- Lies between a drone's top plate and its strapped-on battery. It stops the battery from sliding and from resting on screw heads.
- The plate is flat and 42 mm wide. From the middle of its screw pattern, x forward, M3 cap heads stand on it at (±32, ±15.25) and (±94, ±15.25), each 5.5 mm across and 3 mm high.
- The plate has openings 20 mm wide over x = -78.5 to -38.5, -26.5 to 26.5 and 38.5 to 58, and one 13 mm wide from 65 to 80.5. Between the end screws its front edge lies at x = 89, and a notch 15 mm wide runs in from the rear to x = -88.
- Load: 50 N of battery and payload, plus the strap's pull.
- The screws must come out with the pad in place.
- Outdoors, -10 to 40 °C; 2,000 a year.

Grip and height are the two demands, and a sheet of EPDM rubber meets both. At 3.5 mm it stands 0.5 mm above the screw heads. Its face of about 41 cm² carries 50 N at 0.012 MPa, so it hardly sinks.

I die-cut it from self-adhesive strip, which suits a flat outline with wide openings. It is 40 mm wide, 1 mm inside the plate on each side. At 178 mm long it stops 2.2 mm short of the end screws' heads, so only the four middle screws need room. In front it ends flush with the plate, and at the rear it hangs 1 mm over the notch, which does no harm. The middle screws' notches are 8 mm wide, which leaves 1.25 mm round each head for a driver, and they open to the side, so no thin strip of rubber is left at the edge. Three windows 20 mm wide lie mostly over the plate's own openings, where rubber would have nothing to stick to.

CAD program (build123d, mm):

```python
"""Battery pad."""

import math
from build123d import *

PATTERN = 30.5  # between the left and right rows of screws
POST_Y = PATTERN / 2
MID_POST_X = 32
PAD_T = 3.5  # holds the battery off the screw heads
WINDOW_W, WINDOW_R, MID_WINDOW_X, END_WINDOW_X = 20, 3, 26.5, (38.5, 80.5)
PAD_L, PAD_W, PAD_NOTCH_W = 178, 40, 8
QUARTERS = [(1, -1), (1, 1), (-1, 1), (-1, -1)]


def rounded(corners):
    """A face through corners (x, y) or (x, y, radius)."""
    edges, ends = [], []
    for before, corner, after in zip(corners[-1:] + corners[:-1], corners, corners[1:] + corners[:1]):
        at, radius = Vector(corner[:2]), corner[2] if len(corner) > 2 else 0
        back, on = (Vector(before[:2]) - at).normalized(), (Vector(after[:2]) - at).normalized()
        half = math.radians(back.get_angle(on)) / 2
        ends.append((at + back * (radius / math.tan(half)), at + on * (radius / math.tan(half))))
        if radius:
            edges.append(Edge.make_three_point_arc(ends[-1][0], at + (back + on).normalized() * (radius / math.sin(half) - radius), ends[-1][1]))
    edges += [Edge.make_line(a[1], b[0]) for a, b in zip(ends, ends[1:] + ends[:1]) if (a[1] - b[0]).length > 1e-6]
    face = Face(Wire(edges))
    return face if face.normal_at().Z > 0 else -face


def both_sides(half):
    """The corners of a left half, then those of its mirror image."""
    return half + [(x, -y, *r) for x, y, *r in reversed(half) if y]


def posts(x):
    return [(sx * x, sy * POST_Y) for sx, sy in QUARTERS]


def window(x0, x1, width=WINDOW_W):
    return rounded(both_sides([(x1, width / 2, WINDOW_R), (x0, width / 2, WINDOW_R)]))


near, far = END_WINDOW_X
with BuildPart() as pad:
    with BuildSketch():
        RectangleRounded(PAD_L, PAD_W, 5)
        add([window(-far, -near), window(-MID_WINDOW_X, MID_WINDOW_X), window(near, far)], mode=Mode.SUBTRACT)
        with Locations([(x, y + math.copysign(PAD_NOTCH_W / 2, y)) for x, y in posts(MID_POST_X)]):
            SlotCenterToCenter(PAD_NOTCH_W, PAD_NOTCH_W, rotation=90, mode=Mode.SUBTRACT)
    extrude(amount=PAD_T)

result = pad.part
```
